The first gear of a toy car's drive, pushed by a child onto the shaft of a small motor.

- Datum: the front face of the motor can, measured along the shaft. A fixed boss reaches to 1.2 mm, and the plain 2 mm steel shaft ends at 12.3 mm.
- It drives a 54-tooth gear, module 0.5, 20°, shifted in by 0.3 module and thinned by 0.14 mm. The ratio is 4.5 to 1.
- With all the play in the car, that gear's teeth can lie anywhere from 10.8 to 13.8 mm.
- Shaft centres vary from 16.475 to 16.725 mm. Total backlash should be about 0.2 mm.
- Motor torque is at most 0.5 mN m.
- No lubricant, no glue, up to 60 °C.
- 200,000 a year.

A ratio of 4.5 with 54 teeth gives 12 here. So few would be undercut at standard proportions, so they are shifted out by 0.3 module, which gives a 7.3 mm tip circle. They are thinned by 0.06 mm to complete the backlash.

The wandering gear needs long teeth. These run from 6.3 to 14.3 mm and cover its whole range. Eight millimetres still leaves the mould without draft, and a plain 4.4 mm collar makes up the rest of the 10 mm length. The collar stays 3.1 mm clear of the motor's boss.

The bore is blind and 8 mm deep, so the shaft's end sets the position. It guides at 2.1 mm and grips on the last 1.3 mm, at 1.94. That land lies under the working teeth. It widens the bore by 0.03 mm in radius and the teeth by less, which the backlash absorbs. The material is acetal, moulded, because it runs dry.

The model, in FreeCAD:

```python
"""Pinion. z = 0 is the collar's free end, 4.3 mm from the front face of the motor can, and z runs away from the motor."""

import FreeCAD as App
import Part
from FreeCAD import Vector
from math import acos, cos, degrees, pi, radians, sin, tan

SIDES = (-1, 1)
DRAFT = 1
BORE_D = 2.1
GEAR_GRIP_D = 1.94  # 0.06 tight in gear and pinion
GRIP_RAMP = 0.3
LEAD_IN = 0.3
MODULE = 0.5
PRESSURE_ANGLE = 20
DEDENDUM = 1.5 * MODULE  # deep, for the scatter of can, plate and teeth
PROFILE_SHIFT = 0.3  # out on the pinion and in on the gear, so that 12 teeth need no undercut
PINION_THINNING = 0.06
PINION_TEETH = 12
PINION_L = 10
PINION_W = 8  # the longest straight teeth that leave the mould; a collar takes the rest
PINION_COLLAR_D = 4.4
PINION_BORE_L = 8  # blind, so that the shaft bottoms in it
PINION_GRIP_L = 1.3


def polar(radius, angle):
    return Vector(radius * cos(radians(angle)), radius * sin(radians(angle)), 0)


def shaft_bore(depth, grip_d, grip_l):
    """The room for a 2 mm shaft, from z = 0 up: a lead-in, a guide, and a ramp onto the land that grips."""
    r, land = BORE_D / 2, depth - grip_l
    points = [(0, 0), (r + LEAD_IN, 0), (r, LEAD_IN), (r, land - GRIP_RAMP), (grip_d / 2, land), (grip_d / 2, depth), (0, depth), (0, 0)]
    profile = Part.Face(Part.makePolygon([Vector(x, 0, z) for x, z in points]))
    return profile.revolve(Vector(0, 0, 0), Vector(0, 0, 1), 360)


def gear_outline(teeth, shift, thinning):
    """Involute teeth; the first points along x."""
    pitch_r = MODULE * teeth / 2
    base_r, tip_r, root_r = pitch_r * cos(radians(PRESSURE_ANGLE)), pitch_r + (1 + shift) * MODULE, pitch_r + shift * MODULE - DEDENDUM
    thickness = MODULE * (pi / 2 + 2 * shift * tan(radians(PRESSURE_ANGLE))) - thinning

    def involute(radius):
        angle = acos(min(base_r / radius, 1))
        return tan(angle) - angle

    def half_tooth(radius):
        return degrees(thickness / (2 * pitch_r) + involute(pitch_r) - involute(radius))

    def arc(radius, start, end):
        return Part.makeCircle(radius, Vector(0, 0, 0), Vector(0, 0, 1), start, end)

    start_r, pitch = max(base_r, root_r), 360 / teeth
    radii = [start_r + (tip_r - start_r) * (k / 4) ** 1.5 for k in range(5)]
    edges = []
    for middle in (k * pitch for k in range(teeth)):
        for side in SIDES:
            points = [polar(radius, middle + side * half_tooth(radius)) for radius in radii]
            flank = Part.BSplineCurve()
            flank.interpolate(points)
            edges.append(flank.toShape())
            if root_r < base_r:
                edges.append(Part.makeLine(polar(root_r, middle + side * half_tooth(root_r)), points[0]))
        edges.append(arc(tip_r, middle - half_tooth(tip_r), middle + half_tooth(tip_r)))
        edges.append(arc(root_r, middle + half_tooth(root_r), middle + pitch - half_tooth(root_r)))
    return Part.Face(Part.Wire(Part.sortEdges(edges)[0]))


collar_l = PINION_L - PINION_W
outline = gear_outline(PINION_TEETH, PROFILE_SHIFT, PINION_THINNING)
pinion = outline.translated(Vector(0, 0, collar_l)).extrude(Vector(0, 0, PINION_W))
collar_r = PINION_COLLAR_D / 2
pinion = pinion.fuse(Part.makeCone(collar_r - collar_l * tan(radians(DRAFT)), collar_r, collar_l))
pinion = pinion.cut(shaft_bore(PINION_BORE_L, GEAR_GRIP_D, PINION_GRIP_L))

result = pinion
Part.show(result)
```
